- Stands a telescopic camera mast on a robot's floor plate and carries the lifting screw's bearings.
- Datum: middle of the mast, top of the plate.
- Plate: M6 screws from below on 70 × 40.
- Mast tube: 92 × 68 outside, 3 wall, outer corners R8, as extruded. It has M4 holes in both narrow sides at y ±9, z 20.
- Lifting screw at (−13, 4): two bearings 8 × 22 × 7, stacked on the plate, 450 N axial at most.
- Fixed cable rod, Ø16 with a 14 bore, at (17.5, 4). Its cable comes up through the plate.
- Two rubber buffers, M4 studs 8 long, at (4, −14) and (4, 22), seated at z 30.
- More cables rise through a 36 × 10 slot at (6, −23).
- A 50 N push on the camera, 1,180 above the plate, may reach the foot in full.
- Yearly need: 20.

A 50 N push at 1,180 mm makes 59 N m. Over screws 40 mm apart that is about 740 N on each of two M6, which M6 holes threaded 14 mm deep in aluminium carry easily. So the foot is one block of 6061, milled in two set-ups, with the side holes drilled in a jig.

A 4 mm flange with the tube's outline takes the tube's end. Above it a plug of 85.7 × 61.7 mm, 0.15 mm clear all round, fills the tube up to 30 mm, where the buffers sit. The tube is not machined, so the plug is cut to suit the measured lot.

The bearing seat is 22 mm across and 14 mm deep from below. The two outer rings end flush with the underside, and the plate closes them in against the shoulder round an 18 mm hole. The cable rod drops 20 mm into a 16.1 mm hole and rests on the edge of a 14 mm one, which leaves the cable's way open. The cable slot runs right through.

The model, in CadQuery:

```python
"""Mast foot."""

from math import radians, tan
import cadquery as cq

MAST_W = 92
MAST_D = 68
MAST_CORNER = 8
MAST_WALL = 3
INNER_Y = 4
FOOT_H, FOOT_FLANGE, FOOT_BOLTS, FOOT_SCREW_H, SCREW_BEARING = 30, 4, (70, 40), 20, (8, 22, 7)
SCREW_XY = (-13, INNER_Y)
COIL_XY = (17.5, INNER_Y)
COIL_ROD_D = 16
COIL_ROD_BORE = 14
COIL_ROD_SEAT = 20
PITCH = {3: 0.5, 4: 0.7, 5: 0.8, 6: 1, 8: 1.25}
EDGE = 0.4


def tapped(places, d, depth):
    """Tapped holes at the points of a workplane whose normal is out of the metal; depth counts the full thread."""
    r, core = d / 2, (d - PITCH[d]) / 2
    drill_depth = depth + 3 * PITCH[d]
    tool = (
        cq.Workplane("XZ")
        .polyline([
            (0, 0), (r, 0), (r, -depth), (core, -depth), (core, -drill_depth),
            (0, -drill_depth - core / tan(radians(59))),
        ])
        .close()
        .revolve(360, (0, 0), (0, 1))
        .val()
    )
    return places.eachpoint(lambda place: tool.moved(place), useLocalCoordinates=True)


def across(width):
    return -width / 2, width / 2


BUFFERS = [(4, INNER_Y + y) for y in across(36)]


def mast_section(height, sunk=0):
    return (
        cq.Workplane("XY")
        .rect(MAST_W - 2 * sunk, MAST_D - 2 * sunk)
        .extrude(height)
        .edges("|Z")
        .fillet(MAST_CORNER - sunk)
    )


PLUG_FIT = 0.15

plug = mast_section(FOOT_H, MAST_WALL + PLUG_FIT).faces(">Z").edges().chamfer(EDGE)
foot = mast_section(FOOT_FLANGE).union(plug)

wire_way = cq.Workplane("XY").center(6, -23).slot2D(36, 10).extrude(FOOT_H)
foot = foot.cut(wire_way)

# Screw bore and its bearing seat
screw = cq.Workplane("XY", origin=(*SCREW_XY, 0))
foot = foot.cut(screw.circle(SCREW_BEARING[1] / 2).extrude(2 * SCREW_BEARING[2]))
foot = foot.cut(screw.circle(18 / 2).extrude(FOOT_H))

# Coil rod bore, countersunk below, with the rod's seat above
bore_r, seat_r = COIL_ROD_BORE / 2, (COIL_ROD_D + 0.1) / 2
coil_bore = (
    cq.Workplane("XZ", origin=(*COIL_XY, 0))
    .polyline([
        (0, 0), (bore_r + 0.5, 0), (bore_r, 0.5), (bore_r, FOOT_H - COIL_ROD_SEAT),
        (seat_r, FOOT_H - COIL_ROD_SEAT), (seat_r, FOOT_H), (0, FOOT_H),
    ])
    .close()
    .revolve(360, (0, 0), (0, 1))
)
foot = foot.cut(coil_bore)

# Tapped holes: foot bolts below, buffers on top, mast screws at the sides
underside = cq.Workplane(cq.Plane((0, 0, 0), (1, 0, 0), (0, 0, -1)))
foot = foot.cut(tapped(underside.rarray(*FOOT_BOLTS, 2, 2), 6, 14))
foot = foot.cut(tapped(cq.Workplane("XY", origin=(0, 0, FOOT_H)).pushPoints(BUFFERS), 4, 10))
for side in (-1, 1):
    face = cq.Plane((side * (MAST_W / 2 - MAST_WALL - PLUG_FIT), 0, FOOT_SCREW_H), (0, 1, 0), (side, 0, 0))
    foot = foot.cut(tapped(cq.Workplane(face).pushPoints([(y, 0) for y in across(18)]), 4, 9))

result = foot
```
